Hold a 232 x 137 x 8.5 mm tablet as a robot's face so that it comes out by hand, in a workshop that can't make soft parts; one a year. Seen from the front and measured from the screen's centre, a USB-C socket (plug body up to 12.35 x 6.5 mm) is in the middle of the right edge, a headphone socket in the left edge 14 mm up, keys 44 mm long in the top edge 80 mm to the left, and a rear camera at 100 mm left, 52.5 mm up. The back rests on a ridge 32 mm down and is glued to a fabric hinge 80 mm down; after 8 degrees of forward tilt it must catch behind a 2 mm flap, 44 mm from the hinge and with 34 N, through a 43 x 11.5 mm window whose upper edge is 42 mm from the hinge.

Stiff plastic won't stretch over a tablet, so the case grips at two edges only. The tablet's lower edge stands under a fixed lip, 200 mm long, and its top swings in past one 30 mm barb that overlaps it by 0.8 mm.

A 104 mm slit along the foot of the top wall turns that wall into a spring. As a beam 3.4 mm thick and 8.7 mm high, held at both ends, it gives about 8 N/mm, so drawing the barb back by its 0.8 mm takes some 6 N. To release the tablet, a thumb draws the wall back and a finger pushes through a 22 mm hole behind. Powder-printed nylon stands this flexing, and the hooks need no supports.

The charging opening is 15 x 8 mm, so the plug's body goes right home. A hooked stay on the back, 40 mm wide and 3 mm thick, overlaps the flap by 4 mm. The 16 mm chin holds a stylus channel and four pockets.

The model, in CadQuery:

```python
"""Tablet case."""

from math import cos, radians, sin, tan
import cadquery as cq

TABLET_W, TABLET_H, TABLET_T, TABLET_R = 232, 137, 8.5, 7
CASE_WALL, CASE_CHIN, CASE_R, CASE_BACK, CASE_LIP, CASE_PLAY, CASE_CATCH = 4, 16, 11, 11, 1.2, 0.3, 0.8
CASE_W, CASE_H = TABLET_W + 2 * CASE_WALL, TABLET_H + CASE_WALL + CASE_CHIN
CASE_LOW = -TABLET_H / 2 - CASE_CHIN
CHANNEL_L, CHANNEL_W, POCKETS = 177, 10, [(91, 101), (103.5, 117)]
AUDIO_JACK_Y, AUDIO_OPENING, OPENING_CHAMFER = 14, (10, 6), 0.6
USB_OPENING = (15, 8)
KEYS_X, KEYS_L = -80, 44
CHIN_LIP_L, BARB_L, BARB_ANGLE, BARB_PLAY = 200, 30, 25, 0.1
SPRING_L, SPRING_SLIT, THUMB_HOLE_D, THUMB_HOLE_Y = 104, 1, 22, 48
LEAN, TILT_RANGE = 38, 8
SCREEN_AT = cq.Vector(69, 0, 317.5)
SCREEN_OUT = cq.Vector(cos(radians(LEAN)), 0, sin(radians(LEAN)))
CASE_BACK_AT = SCREEN_AT - SCREEN_OUT * CASE_BACK
COVER_T = 2
FOLD_R = 2
COVER_Z = 241
COVER_HEEL_X = 44.5
PROP_SLOPE = 50
FLAP_SLOPE = 65
SPINE_R = 3
HEEL = cq.Vector(COVER_HEEL_X, 0, COVER_Z + COVER_T + FOLD_R)
PROP_WAY = cq.Vector(cos(radians(PROP_SLOPE)), 0, sin(radians(PROP_SLOPE)))
PROP_L = ((CASE_BACK_AT - HEEL).dot(SCREEN_OUT) - FOLD_R - COVER_T) / PROP_WAY.dot(SCREEN_OUT)
FLAP_WAY = cq.Vector(cos(radians(FLAP_SLOPE)), 0, -sin(radians(FLAP_SLOPE)))
FLAP_OUT = cq.Vector(sin(radians(FLAP_SLOPE)), 0, cos(radians(FLAP_SLOPE)))
FLAP_AT = HEEL + PROP_WAY * PROP_L + FLAP_OUT * FOLD_R  # the top of the flap's inner face
STAY_W, STAY_T, STAY_L, STAY_CATCH, STAY_PLAY, STAY_FROM = 40, 3, 15, 4, 1.5, 6
HINGE_Z = COVER_Z + COVER_T + SPINE_R
HINGE_X = CASE_BACK_AT.x - (SPINE_R + (HINGE_Z - CASE_BACK_AT.z) * SCREEN_OUT.z) / SCREEN_OUT.x
SIDES = (1, -1)

FACE = cq.Location(cq.Plane(SCREEN_AT, cq.Vector(0, 1, 0), SCREEN_OUT))

middle, channel_y = CASE_LOW + CASE_H / 2, CASE_LOW + 2.5 + CHANNEL_W / 2
caught = cq.Location(cq.Plane(FLAP_AT, FLAP_WAY, FLAP_WAY.cross(FLAP_OUT)))  # the flap's side, as the case sees it at full tilt
tilt = (
    cq.Location(cq.Vector(HINGE_X, 0, HINGE_Z))
    * cq.Location(cq.Vector(0, 0, 0), cq.Vector(0, 1, 0), -TILT_RANGE)
    * cq.Location(cq.Vector(-HINGE_X, 0, -HINGE_Z))
)
caught = FACE.inverse * tilt * caught

case = (
    cq.Workplane("XY", origin=(0, middle, -CASE_BACK))
    .rect(CASE_W, CASE_H)
    .extrude(CASE_BACK + CASE_LIP)
    .edges("|Z")
    .fillet(CASE_R)
    .faces("<Z")
    .edges()
    .fillet(3)
    .faces(">Z")
    .edges()
    .fillet(1)
)

# the stay
stem, tip = STAY_FROM + STAY_PLAY, STAY_FROM - STAY_CATCH
stay = (
    cq.Workplane(cq.Plane(caught))
    .polyline([(tip, 0), (tip, -STAY_T), (stem + STAY_T, -STAY_T), (stem + STAY_T, STAY_L), (stem, STAY_L), (stem, 0)])
    .close()
    .extrude(STAY_W / 2, both=True)
)
case = case.union(stay)

# The tablet stands on the chin under a fixed lip and swings in past a barb on the top wall
tablet = (
    cq.Workplane("XY", origin=(0, CASE_PLAY, -TABLET_T))
    .rect(TABLET_W + 2 * CASE_PLAY, TABLET_H + 2 * CASE_PLAY)
    .extrude(TABLET_T + CASE_LIP)
    .edges("|Z")
    .fillet(TABLET_R)
)
case = case.cut(tablet)
edge, root = TABLET_H / 2 - CASE_CATCH, TABLET_H / 2 + 3 * CASE_PLAY
top = edge + (CASE_LIP - BARB_PLAY) * tan(radians(BARB_ANGLE))
for s, length in ((-1, CHIN_LIP_L), (1, BARB_L)):
    lip = (
        cq.Workplane("YZ")
        .polyline([(s * edge, BARB_PLAY), (s * root, BARB_PLAY), (s * root, CASE_LIP), (s * top, CASE_LIP)])
        .close()
        .extrude(length / 2, both=True)
    )
    case = case.union(lip)

# A slit along the foot of the top wall makes it a spring; a thumb draws it back and a finger lifts the tablet from behind
slit = (
    cq.Workplane("XZ", origin=(0, TABLET_H / 2, SPRING_SLIT / 2 - TABLET_T))
    .rect(SPRING_L, SPRING_SLIT)
    .extrude(-CASE_WALL)
)
thumb_hole = (
    cq.Workplane("XY", origin=(0, THUMB_HOLE_Y, -TABLET_T))
    .circle(THUMB_HOLE_D / 2)
    .extrude(-(CASE_BACK - TABLET_T))
)
case = case.cut(slit).cut(thumb_hole)

# Stylus channel with a round floor, and two cushion pockets at each end of it
channel = (
    cq.Workplane("YZ", origin=(0, channel_y, 0))
    .slot2D(2 * TABLET_T, CHANNEL_W, 90)
    .extrude(CHANNEL_L / 2, both=True)
)
case = case.cut(channel)
inside = (
    cq.Workplane("XY", origin=(0, middle, CASE_LIP))
    .rect(CASE_W - 4.6, CASE_H - 4.6)
    .extrude(-TABLET_T)
    .edges("|Z")
    .fillet(CASE_R - 2.3)
)
for a, b in POCKETS:
    for s in SIDES:
        pocket = (
            cq.Workplane("XY", origin=(s * (a + b) / 2, channel_y, CASE_LIP))
            .rect(b - a, CHANNEL_W)
            .extrude(-TABLET_T)
            .edges("|Z")
            .fillet(2)
        )
        case = case.cut(pocket.intersect(inside))

# headphone opening, with a bevelled rim
audio = (
    cq.Workplane("YZ", origin=(-CASE_W / 2, AUDIO_JACK_Y, -TABLET_T / 2))
    .slot2D(*AUDIO_OPENING)
    .extrude(CASE_WALL)
)
case = case.cut(audio)
rim = case.faces("<X").val().innerWires()[0]
case = case.newObject(rim.Edges()).chamfer(OPENING_CHAMFER)

# opening for the charger's plug
usb = (
    cq.Workplane("YZ", origin=(CASE_W / 2, 0, -TABLET_T / 2))
    .rect(*USB_OPENING)
    .extrude(-CASE_WALL)
    .edges("|X")
    .fillet(1.5)
)
case = case.cut(usb)

# opening for the power and volume keys
keys = (
    cq.Workplane("XZ", origin=(KEYS_X, TABLET_H / 2, -TABLET_T / 2))
    .slot2D(KEYS_L, 6)
    .extrude(-CASE_WALL)
)
case = case.cut(keys)

# rear camera
camera = (
    cq.Workplane("XY", origin=(16 - TABLET_W / 2, TABLET_H / 2 - 16, -TABLET_T))
    .circle(7)
    .extrude(-(CASE_BACK - TABLET_T))
)
case = case.cut(camera)

result = case
```
